This cover closes the belt drive in a robot arm's shoulder. Customers see it, and staff wipe it daily.

Datum: x forward from the arm's turning axis, z up from its foot, height outward from the cover's seat.

- Edge of the casting, as corners (x, z, radius): (−60, 183, 12), (77, 178, 168), (183, 259, 81), (173, 361, 66), (59, 371, 69), (13, 264, 82), (−60, 260, 10).
- M4 threads at (−47, 254), (−47, 191), (56, 189.5), (139, 233), (173, 301), (107, 360), (36, 303).
- A foam gasket lies under the seat and must end up 1 mm thick.
- Driven pulley with belt at (105, 295): 66 across, 13.5 high.
- Motor pulley at (−9, 219): 51 across, 14.3 high; its shaft reaches 16.
- A steel disc, 60 across and 0.5 thick, is bonded over (105, 295).
- 600 a year.

A rounded shape that shows, 600 times a year, justifies a mould. ABS moulds with a clean surface and takes daily wiping.

The motor shaft sets the depth. With a 2.5 mm shell and a height of 20, the inside is 17.5 high and clears the shaft by 1.5. The edge rolls over by 18 mm, so that coffee runs off it.

Each screw sits in a groove that runs out through the rim. Groove and shell then draw in one direction, and the mould needs no slides. The groove's floor is 2.5 thick, with a 5.45 mm hole for a pressed-in steel sleeve. The sleeve stands through to the casting, so the screw clamps steel, and the foam stops at 1 mm.

A recess 60.6 across and 0.4 deep places the disc. The gate is on the lower edge, against a small flat that keeps its stub off the gasket.

CAD program (CadQuery, mm):

```python
"""Shoulder cover, lying on its seat: x is the brief's x, y the brief's z, and z the brief's height."""

import math
import cadquery as cq

X, Y, Z = cq.Vector(1, 0, 0), cq.Vector(0, 1, 0), cq.Vector(0, 0, 1)
SHOULDER_X, SHOULDER_Z = 105, 295
SHELL = 2.5  # moulded covers
GATE = (6, 1.6)
GATE_LAND = 0.15
GASKET = 1
SLEEVE = {3: (4.2, 6.5, 0.5), 4: (5.5, 8, 1)}  # cover screws clamp flanged steel sleeves, which set the squeeze: body, flange, its thickness
SLEEVE_PRESS = 0.05
INLAY = 0.4
CAP_HEAD = {3: (5.5, 2.5), 4: (7, 3), 5: (8.5, 4), 6: (10, 5)}  # ISO 4762: head, key
CHEEK = [(-60, 183, 12), (77, 178, 168), (183, 259, 81), (173, 361, 66), (59, 371, 69), (13, 264, 82), (-60, 260, 10)]
CHEEK_SPOTS = [(-47, 254), (-47, 191), (56, 189.5), (139, 233), (173, 301), (107, 360), (36, 303)]
CHEEK_COVER = 20
CHEEK_ROLL = 18
DISC_D = 60


def sleeve_length(size):
    return size - 0.5 + GASKET


def outline(corners, z=0.0, inset=0.0):
    """Straight lines and tangent arcs round the corners, drawn in by inset."""
    arcs, spots = [], [cq.Vector(c[0], c[1], z) for c in corners]
    for k, here in enumerate(spots):
        a, b = (here - spots[k - 1]).normalized(), (spots[(k + 1) % len(spots)] - here).normalized()
        turn = math.atan2(a.cross(b).z, a.dot(b))
        inward, hand = Z.cross(a + b).normalized(), math.copysign(1, turn)
        corner = here + inward * (inset / math.cos(turn / 2))
        radius = max(corners[k][2] - hand * inset, min(corners[k][2], 4))
        run = radius * math.tan(abs(turn) / 2)
        arcs.append((corner - a * run, corner + inward * (hand * radius * (1 / math.cos(turn / 2) - 1)), corner + b * run))
    edges = []
    for k, arc in enumerate(arcs):
        edges += [cq.Edge.makeLine(arcs[k - 1][2], arc[0]), cq.Edge.makeThreePointArc(*arc)]
    return cq.Wire.assembleEdges(edges)


def nearest(rim, p):
    """The point of a smooth rim that lies nearest to p."""
    vertex = cq.Vertex.makeVertex(*p.toTuple())
    edge = min(rim.Edges(), key=lambda e: e.distance(vertex))
    if edge.geomType() == "LINE":
        start, along = edge.startPoint(), edge.tangentAt(0)
        return start + along * (p - start).dot(along)
    centre = edge.arcCenter()
    return centre + (p - centre).normalized() * edge.radius()


def oblong(u0, u1, v0, v1, radius):
    return [(u0, v0, radius), (u1, v0, radius), (u1, v1, radius), (u0, v1, radius)]


def prism(corners, start, end, draft):
    """The outline from height start to height end, narrowing by the draft."""
    inset = (end - start) * math.tan(math.radians(draft))
    return cq.Solid.makeLoft([outline(corners, start), outline(corners, end, inset)], True)


def dome(corners, height, roll, wall=0.0):
    """A side cover's body on z = 0: its edge rolls over by roll. With wall, the room inside."""
    turns = [math.radians(a) for a in range(6, 85, 13)]
    rise = [(math.sin(t) - math.sin(turns[0])) / (math.sin(turns[-1]) - math.sin(turns[0])) for t in turns]
    draw = [(math.cos(turns[0]) - math.cos(t)) / (math.cos(turns[0]) - math.cos(turns[-1])) for t in turns]
    return cq.Solid.makeLoft([outline(corners, (height - wall) * h, wall + (roll - wall) * d) for h, d in zip(rise, draw)])


size = 4
rim = outline(CHEEK)
outside = cq.Workplane(obj=dome(CHEEK, CHEEK_COVER, CHEEK_ROLL))
room = cq.Workplane(obj=dome(CHEEK, CHEEK_COVER, CHEEK_ROLL, SHELL))

disc_r = (DISC_D + 0.6) / 2
outside = outside.cut(
    cq.Workplane(obj=cq.Solid.makeCone(
        disc_r, disc_r + 2 * math.tan(math.radians(3)), 2,
        cq.Vector(SHOULDER_X, SHOULDER_Z, CHEEK_COVER - INLAY), Z,
    ))
)

# a groove for each screw, open toward the rim, and the wall round it
w = CAP_HEAD[size][0] / 2 + 0.7
floor = sleeve_length(size) - GASKET - SLEEVE[size][2]
groove = prism(oblong(-w, 20, -w, w, w - 0.2), floor, CHEEK_COVER + 1, draft=-0.8)
boss = prism(oblong(-w - 2, 24, -w - 2, w + 2, w + 1.8), -1, CHEEK_COVER + 1, draft=-0.8)
for x, y in CHEEK_SPOTS:
    p = cq.Vector(x, y, 0)
    place = cq.Plane(p, nearest(rim, p) - p, Z).location
    outside = outside.cut(cq.Workplane(obj=groove.moved(place)))
    room = room.cut(cq.Workplane(obj=boss.moved(place)))

pins = (
    cq.Workplane("XY", origin=(0, 0, -1))
    .pushPoints(CHEEK_SPOTS)
    .circle((SLEEVE[size][0] - SLEEVE_PRESS) / 2)
    .extrude(floor + 2)
)

# the gate is on the edge that lies furthest along -y, clear of the face that seats
wide, deep = GATE
gate_at = nearest(rim, rim.BoundingBox().center - Y * 1e5)
gate = prism(oblong(-1.5, GATE_LAND, -wide / 2 - 1, wide / 2 + 1, 0.5), 0, deep + 0.2, draft=1)
outside = outside.union(cq.Workplane(obj=gate.moved(cq.Plane(gate_at, Y * -1, Z).location)))

result = outside.cut(room).cut(pins)
```
